- The lid of a servo motor's wiring space, opened for service. Datum: shaft axis and the body's rear face.
- Body: a 160 mm bore, 5 mm deep. Round its mouth a face groove, 165.3 mm outside and 1.5 mm deep, holds an O-ring of 2 mm cord.
- Four M5 threads, 12 mm deep, on a 182 mm circle, 31.5° from horizontal in each quadrant; screws 16 mm long.
- Inside, the turning shaft end stands 15 mm behind the face and a 24 mm nut 13.4 mm. The fixed sensor, 52.4 mm across, ends at 6 mm. Leads loop round them.
- IP54. It must come off without force after years in place.
- Quantity: 1,500 a year.

A lid that must lift off freely should not seal on its spigot. Here the flat rim squeezes the cord along the axis, by 0.5 mm, and the spigot has 0.3 mm of play in the bore and only locates.

If paint or dirt still holds it, each ear has a 1.5 mm gap under its tip, outside 191 mm, where a blade gets in.

I cast it in A356 in a gravity die with the spigot up, so the hollow and the outside draw cleanly; the spigot and rim are then turned. The ears carry the screws outside the seal. They are spot-faced to 6 mm, which leaves 10 mm of each 16 mm screw in the thread.

The end stands 22 mm behind the face. With a 4 mm end wall, 3 mm remain to the turning shaft.

The part in build123d (millimetres):

```python
"""Rear cover, drawn in its place on the motor: Z runs rearward along the shaft axis, Y is up, and the body's rear face lies at z = 198 (BODY_END)."""

import math
from functools import cache
from build123d import *

EDGE = 0.5
STOCK = 1.5  # on machined faces of castings
CORE_DRAFT = 2
CAST_FILLET, ROOT_FILLET = 3, 1.5
CLEARANCE = {3: 3.4, 4: 4.5, 5: 5.5, 8: 9}  # ISO 273
DIAGONALS = (45, 135, 225, 315)
FRAME = 192
LOBE_SPREAD = 13.5
SIDE_LOBES, UPRIGHT_LOBES = ([a + way * LOBE_SPREAD * (-1) ** k for k, a in enumerate(DIAGONALS)] for way in (-1, 1))
RING_REAR = 128
BODY_END = 198
COVER_END = 220
COVER_D, COVER_RIM_T, COVER_TOP_D, COVER_WALL, COVER_ROUND = 172, 7, 136, 4, 6
COVER_PILOT_D, COVER_PILOT_BORE, COVER_PILOT_L, COVER_PLAY = 160, 150, 4.5, 0.3
EAR_CIRCLE, EAR_D, EAR_T, EAR_SPOT, PRY_D, PRY_GAP = 182, 16, 6, 10, 191, 1.5  # a blade gets under the tip of each ear
COVER_SCREW = 5
DOWN = (Align.CENTER, Align.CENTER, Align.MAX)


def polar(radius, angle):
    return radius * math.cos(math.radians(angle)), radius * math.sin(math.radians(angle))


def lean(length, angle):
    return length * math.tan(math.radians(angle))


def section(corners):
    """Half section to revolve about Z, from corners (diameter, z) or (diameter, z, fillet)."""
    with BuildSketch(Plane.XZ) as half:
        with BuildLine():
            Polyline(*[(c[0] / 2, c[1]) for c in corners], close=True)
        make_face()
        for d, z, radius in (c for c in corners if len(c) == 3):
            fillet(half.vertices().sort_by_distance((d / 2, z, 0))[0], radius)
    return half.sketch


def from_rear(circle, angles, station):
    return Locations(*[Pos(*polar(circle / 2, a), station) for a in angles])


def drill(d, depth):
    Cylinder(d / 2, depth, align=DOWN, mode=Mode.SUBTRACT)


def spigot_stock(d, length, root, way):
    """Section of a spigot as cast, blended into a joint face with its stock."""
    face, tip, foot = root + way * STOCK, root + way * (length + STOCK), d + 6 * STOCK
    return section([(0, root), (foot, root), (foot, face), (d + 3 * STOCK, face, ROOT_FILLET), (d + 2 * STOCK, tip), (0, tip)])


OUTSIDE = 2 * FRAME  # a diameter beyond every piece
COVER_TIP = BODY_END - COVER_PILOT_L


@cache
def rear_cover_casting():
    rim, brim, tip = BODY_END - STOCK, BODY_END + COVER_RIM_T, COVER_TIP - STOCK
    with BuildPart() as casting:
        with BuildSketch(Plane.XY.offset(rim)) as outline:
            Circle(COVER_D / 2)
            with Locations(*[Rot(0, 0, a) * Pos(EAR_CIRCLE / 2 - EAR_D / 2, 0) for a in SIDE_LOBES]):
                SlotCenterToCenter(EAR_D, EAR_D)
            fillet([v for v in outline.vertices() if abs(math.hypot(v.X, v.Y) - COVER_D / 2) < 0.01 and abs(v.Y) > EAR_D], CAST_FILLET)
        extrude(amount=brim - rim, taper=CORE_DRAFT)
        revolve(section([(0, brim), (COVER_D - 2 * COVER_WALL, brim), (COVER_TOP_D, COVER_END, COVER_ROUND), (0, COVER_END)]), Axis.Z)
        revolve(spigot_stock(COVER_PILOT_D, COVER_PILOT_L, BODY_END, -1), Axis.Z)
        revolve(section([(0, tip), (COVER_PILOT_BORE + 2 * lean(brim - tip, CORE_DRAFT), tip), (COVER_PILOT_BORE, brim + 1, COVER_ROUND),
                         (COVER_TOP_D - COVER_WALL, COVER_END - COVER_WALL, CAST_FILLET), (0, COVER_END - COVER_WALL)]), Axis.Z, mode=Mode.SUBTRACT)
    return casting.part


COVER_SPIGOT = [(COVER_PILOT_D - COVER_PLAY - 2 * EDGE, COVER_TIP), (COVER_PILOT_D - COVER_PLAY, COVER_TIP + EDGE), (COVER_PILOT_D - COVER_PLAY, BODY_END),
                (PRY_D, BODY_END), (PRY_D, BODY_END + PRY_GAP)]

with BuildPart() as cover:
    add(rear_cover_casting())
    revolve(section([(0, RING_REAR), (0, COVER_TIP), *COVER_SPIGOT, (OUTSIDE, BODY_END + PRY_GAP), (OUTSIDE, RING_REAR)]), Axis.Z, mode=Mode.SUBTRACT)
    with from_rear(EAR_CIRCLE, SIDE_LOBES, BODY_END + COVER_RIM_T):
        drill(EAR_SPOT, COVER_RIM_T - EAR_T)
        drill(CLEARANCE[COVER_SCREW], COVER_RIM_T)

result = cover.part
```
